This gear drives the hollow input of a robot's elbow reducer. Take the input's end face as zero, positive away from the reducer.

- Input: 78 mm outside, 56 bore, six M5 threads on a 67 circle. A slower-turning face lies at −4.
- Cables run through the middle in a fixed sleeve of 52 mm.
- Pinion: module 1.5, 26 teeth, 20°, on a centre distance of 97.5; its teeth span 3 to 21. The ratio must be 4.
- Housing: 168 mm bore, ceiling at 26.

Peak torque is 66 N m at the gear, speed up to 1,110 rpm, in grease, reversing constantly. Tooth flanks can't be ground here; allow the pair 0.25 mm of backlash as cut. Yearly need: 300.

A ratio of 4 gives 104 teeth, 156 mm pitch diameter and 159 mm outside, which clears the 168 bore. The peak tooth force is 66 / 0.078 = 850 N. On a 16 mm face that bends the root at about 850 / (16 × 1.5 × 0.45) = 79 MPa, low for case-hardened 16MnCr5.

The teeth span 4 to 20, so the pinion overlaps them by 1 mm at each end. Half of the 0.25 mm backlash is cut here, as room for distortion in the quench.

A 78 mm recess, 3 mm deep, centres the gear on the input. It is ground after hardening, so the teeth run true to it as nearly as the quench allows. Its lip ends 1 mm short of the slow face.

The front is turned out to 125 mm, 9 mm deep. This saves weight and sinks the six M5 heads, which clamp 11 mm of steel. The 56 mm centre hole leaves 2 mm around the cable sleeve.

The model, in build123d:

```python
"""J3 gear."""

import math
from typing import NamedTuple
from build123d import *

AXIS = (0, 0)
STOCK = 3
LEAD_IN = 0.5
LAND_CUTTER = (45, 4, 9)  # diameter, width and neck of the disc that cuts behind flanges
SLIP_FIT = 0.02
PLUG_THREAD = 13.16
PITCH = {3: 0.5, 4: 0.7, 5: 0.8, 6: 1, 8: 1.25, 10: 1.5, 12: 1.75, PLUG_THREAD: 1.337, 14: 2, 16: 2, 20: 2.5, 24: 3}
CLEARANCE = {3: 3.4, 4: 4.5, 5: 5.5, 6: 6.6, 8: 9, 10: 11, 12: 13.5, 14: 15.5, 16: 17.5, 20: 24}
HEAD = {3: 5.5, 4: 7, 5: 8.5, 6: 10, 8: 13, 10: 16, 12: 18, 14: 21, 16: 24, 20: 30}  # ISO 4762
KEYS = {12: (3, 1.8, 1.4), 19: (6, 3.5, 2.8), 22: (6, 3.5, 2.8), 25: (4, 2.5, 1.8), 28: (8, 4, 3.3), 35: (10, 5, 3.3)}
WASHERS = {6: (11, 1.6), 8: (15, 1.6)}  # ISO 7092, hardened and captive: outside, thickness
DRILL_POINT, PRESSURE_ANGLE = 140, 20
BACKLASH = {"J1": 0.3, "J3": 0.25, "wrist drive": 0.22, "wrist spur": 0.18, "mitre": 0.18}


class Side(NamedTuple):
    """A way to look at a piece: points are (u, v), levels run along w, and sign says from which end."""
    u: tuple
    v: tuple
    w: tuple
    sign: int
    origin: tuple = (0, 0, 0)

    @property
    def out(self):
        return Vector(self.w) * self.sign

    @property
    def back(self):
        return self._replace(sign=-self.sign)

    def at(self, level, point=AXIS):
        return Vector(self.origin) + Vector(self.u) * point[0] + Vector(self.v) * point[1] + Vector(self.w) * level

    def sheet(self, level):
        return Plane(self.at(level), x_dir=self.u, z_dir=Vector(self.u).cross(Vector(self.v)))

    def place(self, level, point=AXIS, turn=0):
        return Plane(self.at(level, point), x_dir=self.u, z_dir=self.out).location * Rot(0, 0, turn)


TOP = Side((1, 0, 0), (0, 1, 0), (0, 0, 1), 1)
RIGHT = Side((1, 0, 0), (0, 0, 1), (0, 1, 0), 1)


class Holes(NamedTuple):
    """Holes from level inward: "through", "flat" bottomed, "reamed", "tapped" blind or "tapped through"."""
    side: Side
    points: list
    level: float
    d: float
    depth: float
    kind: str = "through"


class Seat(NamedTuple):
    """A round recess from top down to floor, cut round a cast hole of diameter cored; lead is the width and angle of its chamfer."""
    side: Side
    centre: tuple
    d: float
    top: float
    floor: float
    cored: float = 0
    lead: tuple = (LEAD_IN, 45)


class Flat(NamedTuple):
    """A cast pad that is faced down to level; band is the width of its metal, if it is a rim, and walls the edges that metal stands beside."""
    side: Side
    outline: list
    level: float
    band: float = 0
    walls: tuple = ()


class Land(NamedTuple):
    """Bare seats for screws behind a flange: a disc comes in at level, as near to centre as radius, and runs along each arc (from, to)."""
    side: Side
    centre: tuple
    level: float
    radius: float
    arcs: list


class Screws(NamedTuple):
    """Socket screws that bear at level head, with or without a captive washer, and enter their thread at level joint."""
    side: Side
    points: list
    d: int
    length: int
    head: float
    joint: float
    washer: bool = False

    @property
    def grip(self):
        return abs(self.head - self.joint)

    def places(self):
        return [self.side.place(self.head, point) for point in self.points]

    def clear(self):
        return Holes(self.side, self.points, self.head, CLEARANCE[self.d], self.grip)

    def passed(self, sheet):
        return Holes(self.side, self.points, self.joint, CLEARANCE[self.d], sheet)

    def behind(self, sheet):
        return [self.side.back.place(self.joint - self.side.sign * sheet, point) for point in self.points]

    def sunk(self, depth):
        return Holes(self.side, self.points, self.head + self.side.sign * depth, WASHERS[self.d][0] + 2.5 if self.washer else HEAD[self.d] + 1.5, depth, "flat")

    def tapped(self, through=0):
        return Holes(self.side, self.points, self.joint, self.d, through or self.length - self.grip + 2 * PITCH[self.d], "tapped through" if through else "tapped")


class Round(NamedTuple):
    """A turned piece: outside and inside are steps of (diameter, from, to), with rising levels; a cone spans any gap between two steps."""
    side: Side
    outside: list
    inside: list = []


class Gear(NamedTuple):
    """Spur teeth on the widest step of a blank; lock is the level and size of its set screw, if it is keyed."""
    module: float
    teeth: int
    backlash: float
    blank: Round
    lock: tuple = ()
    screws: Screws = None


def polar(radius, angle, centre=AXIS):
    return centre[0] + radius * math.cos(math.radians(angle)), centre[1] + radius * math.sin(math.radians(angle))


def circle_of(count, d, first=0, centre=AXIS):
    return [polar(d / 2, first + 360 * k / count, centre) for k in range(count)]


def rectangle(u0, u1, v0, v1, radius):
    return [(u0, v0, radius), (u1, v0, radius), (u1, v1, radius), (u0, v1, radius)]


def flipped(points):
    return [(u, -v, *rest) for u, v, *rest in reversed(points)]


def grown(outline, by):
    """The outline with each edge moved outward; by is one size, or one for each edge."""
    count = len(outline)
    by = by if isinstance(by, list) else [by] * count
    edges = list(zip(outline, outline[1:] + outline[:1]))
    way = math.copysign(1, sum(a[0] * b[1] - a[1] * b[0] for a, b in edges))
    normals = [(way * (b[1] - a[1]) / math.dist(a[:2], b[:2]), way * (a[0] - b[0]) / math.dist(a[:2], b[:2])) for a, b in edges]
    corners = []
    for k, (u, v, radius) in enumerate(outline):
        (a, b), (c, d), p, q = normals[k - 1], normals[k], by[k - 1], by[k]
        det = a * d - b * c
        change = max(p, q) * math.copysign(1, det * way)
        corners.append((u + (p * d - q * b) / det, v + (a * q - c * p) / det, max(radius + change, min(radius, 4))))
    return corners


J3_GEAR = Gear(1.5, 104, BACKLASH["J3"], Round(TOP, [(90, -3, 4), (159, 4, 20)], [(78, -3, 0), (56, 0, 11), (125, 11, 20)]), screws=Screws(TOP, circle_of(6, 67), 5, 20, 11, 0))


def drawn(plane, outline):
    """The sketch of an outline on a plane."""
    turns = []
    for before, corner, after in zip(outline[-1:] + outline[:-1], outline, outline[1:] + outline[:1]):
        point, radius = Vector(corner[:2]), corner[2]
        back, on = (Vector(before[:2]) - point).normalized(), (Vector(after[:2]) - point).normalized()
        half = math.radians(back.get_angle(on)) / 2
        middle = point + (back + on).normalized() * (radius / math.sin(half) - radius) if radius else point
        turns.append((point + back * (radius / math.tan(half)), middle, point + on * (radius / math.tan(half))))
    with BuildSketch(plane) as sketch:
        with BuildLine():
            for turn, following in zip(turns, turns[1:] + turns[:1]):
                if (turn[0] - turn[2]).length > 1e-4:
                    ThreePointArc(*turn)
                if (turn[2] - following[0]).length > 1e-4:
                    Line(turn[2], following[0])
        make_face()
    return sketch.sketch


def edges_at(part, side, level):
    depth = side.at(level).dot(Vector(side.w))
    return [edge for edge in part.edges() if all(abs((edge @ t).dot(Vector(side.w)) - depth) < 1e-3 for t in (0, 0.5, 1))]


def slab(side, outline, start, end, edge=0, foot=0, draft=0):
    """An outline extruded from start to end, narrowing by draft, with its edges rounded at the end and at the foot."""
    with BuildPart() as part:
        if draft:
            loft([drawn(side.sheet(start), outline), drawn(side.sheet(end), grown(outline, -abs(end - start) * math.tan(math.radians(draft))))], ruled=True)
        else:
            extrude(drawn(side.sheet(start), outline), end - start, dir=side.w)
        for level, radius in ((end, edge), (start, foot)):
            if radius:
                fillet(edges_at(part, side, level), radius)
    return part.part


def revolved(side, profile, centre=AXIS):
    """A profile of (radius, level, rounding) turned about the side's axis through centre."""
    origin = side.at(0, centre)
    with BuildPart() as part:
        revolve(drawn(Plane(origin, x_dir=side.u, z_dir=Vector(side.u).cross(Vector(side.w))), profile), Axis(origin, side.w))
    return part.part


def rod(side, d, start, end, centre=AXIS, edge=0):
    return revolved(side, [(0, start, 0), (d / 2, start, 0), (d / 2, end, edge), (0, end, 0)], centre)


def contour(steps, way, lead=LEAD_IN):
    """(radius, level) along steps, with a lead-in on each edge that stands out; way is 1 outside and -1 inside."""
    points = []
    for k, (d, start, end) in enumerate(steps):
        r = d / 2
        if start == end:
            points.append((r, start))
            continue
        free = [j < 0 or j == len(steps) or (level in steps[j][1:] and way * (d - steps[j][0]) > 2 * lead) for j, level in ((k - 1, start), (k + 1, end))]
        points += [(r - way * lead, start), (r, start + lead)] if free[0] and lead else [(r, start)]
        points += [(r, end - lead), (r - way * lead, end)] if free[1] and lead else [(r, end)]
    return points


def bore_contour(piece):
    """The inside of a turned piece; a blind end has no lead-in."""
    points, (d, start, _), (last, _, end) = contour(piece.inside, -1), piece.inside[0], piece.inside[-1]
    if start > piece.outside[0][1]:
        points[:2] = [(d / 2, start)]
    if end < piece.outside[-1][2]:
        points[-2:] = [(last / 2, end)]
    return points


def filled(side, points, centre=AXIS):
    return revolved(side, [(r, level, 0) for r, level in [(0, points[0][1]), *points, (0, points[-1][1])]], centre)


def turn(piece):
    add(filled(piece.side, contour(piece.outside, 1)))
    if piece.inside:
        remove(filled(piece.side, bore_contour(piece)))


def remove(*shapes):
    add(list(shapes), mode=Mode.SUBTRACT)


def drilled(holes):
    """Diameter and full depth of the drill that opens these holes."""
    if holes.kind.startswith("tapped"):
        return round(holes.d - PITCH[holes.d], 1), holes.depth + (2 * PITCH[holes.d] if holes.kind == "tapped" else 0)
    return (round(holes.d - 0.3, 1), holes.depth + 0.5) if holes.kind == "reamed" else (holes.d, holes.depth)


def cutters(cut):
    """The room that a machined feature takes out."""
    side = cut.side
    if isinstance(cut, Flat):
        return [slab(side, grown(cut.outline, 0.6), cut.level, cut.level + side.sign * (STOCK + 0.5))]
    if isinstance(cut, Seat):
        r, width, slope = cut.d / 2, cut.lead[0], math.tan(math.radians(cut.lead[1]))
        return [filled(side, [(r, cut.floor), (r, cut.top - side.sign * width / slope), (r + width + 0.2 * slope, cut.top + side.sign * 0.2)], cut.centre)]
    if isinstance(cut, Land):
        d, width, _ = LAND_CUTTER
        with BuildPart() as part:
            with BuildSketch(side.sheet(cut.level)):
                for start, end in cut.arcs:
                    if start == end:
                        with Locations(polar(cut.radius + d / 2, start, cut.centre)):
                            Circle(d / 2)
                    elif end - start < 360:
                        SlotArc(Edge.make_three_point_arc(*(polar(cut.radius + d / 2, angle, cut.centre) for angle in (start, (start + end) / 2, end))), d)
                    else:
                        with Locations(cut.centre):
                            Circle(cut.radius + d)
                            Circle(cut.radius, mode=Mode.SUBTRACT)
            extrude(amount=width, dir=-side.out)
        return part.part.solids()
    profile = [(0, 0, 0), (cut.d / 2, 0, 0), (cut.d / 2, -cut.depth, 0)]
    d, depth = drilled(cut)
    if depth > cut.depth:
        profile += [(d / 2, -cut.depth, 0), (d / 2, -depth, 0), (0, -depth - d / 2 / math.tan(math.radians(DRILL_POINT / 2)), 0)]
    else:
        profile += [(0, -depth, 0)]
    hole = revolved(TOP, profile)
    return [side.place(cut.level, point) * hole for point in cut.points]


def machine(cuts):
    if cuts:
        remove(*(cutter for cut in cuts for cutter in cutters(cut)))


def half_gap(module, teeth, radius, backlash):
    """Half the angle of an involute tooth gap at a radius, in radians."""
    pitch = module * teeth / 2
    base = pitch * math.cos(math.radians(PRESSURE_ANGLE))
    roll = [math.acos(min(base / r, 1)) for r in (radius, pitch)]
    return (math.pi * module + backlash) / (4 * pitch) + math.tan(roll[0]) - roll[0] - math.tan(roll[1]) + roll[1]


def keyed_hub(bore, start, end, hub, lock):
    """The keyway and the set screw's hole."""
    width, _, depth = KEYS[bore]
    remove(slab(TOP, rectangle(0, bore / 2 + depth, -width / 2, width / 2, 0), start, end))
    remove(rod(RIGHT, lock[1], 0, hub / 2 + 1, (0, lock[0])))


def hub_of(gear):
    return next(d for d, start, end in gear.blank.outside if start < gear.lock[0] < end)


def gear_blank(gear):
    *others, (d, start, end) = gear.blank.inside
    return gear.blank._replace(inside=[*others, (d + SLIP_FIT, start, end)]) if gear.lock else gear.blank


def gear_cuts(gear):
    if not gear.screws:
        return []
    sunk = gear.blank.outside[-1][2] - gear.screws.head
    return [gear.screws.clear()] if gear.blank.inside[-1][1] == gear.screws.head else [gear.screws.sunk(sunk), gear.screws.clear()]


gear = J3_GEAR

m, (_, start, end) = gear.module, max(gear.blank.outside)
pitch = m * gear.teeth / 2
root, tip = pitch - 1.25 * m, pitch + 1.1 * m
foot = max(root + 0.3 * m, pitch * math.cos(math.radians(PRESSURE_ANGLE)))
flank = [polar(r, math.degrees(half_gap(m, gear.teeth, r, gear.backlash))) for r in (foot + (tip - foot) * k / 4 for k in range(5))]
corner = (root, flank[0][1] - 0.18 * m)
with BuildPart() as part:
    turn(gear_blank(gear))
    with BuildSketch(mode=Mode.PRIVATE) as gap:
        with BuildLine():
            Spline(flank)
            Spline(flipped(flank))
            Polyline(flank[0], corner, *flipped([flank[0], corner]))
            Line(flank[-1], flipped(flank)[0])
        make_face()
    with BuildSketch(Plane.XY.offset(start)):
        with PolarLocations(0, gear.teeth, start_angle=180 / gear.teeth):
            add(gap.sketch)
    extrude(amount=end - start, mode=Mode.SUBTRACT)
    if gear.lock:
        keyed_hub(*gear.blank.inside[-1], hub_of(gear), gear.lock)
    machine(gear_cuts(gear))

result = part.part
```
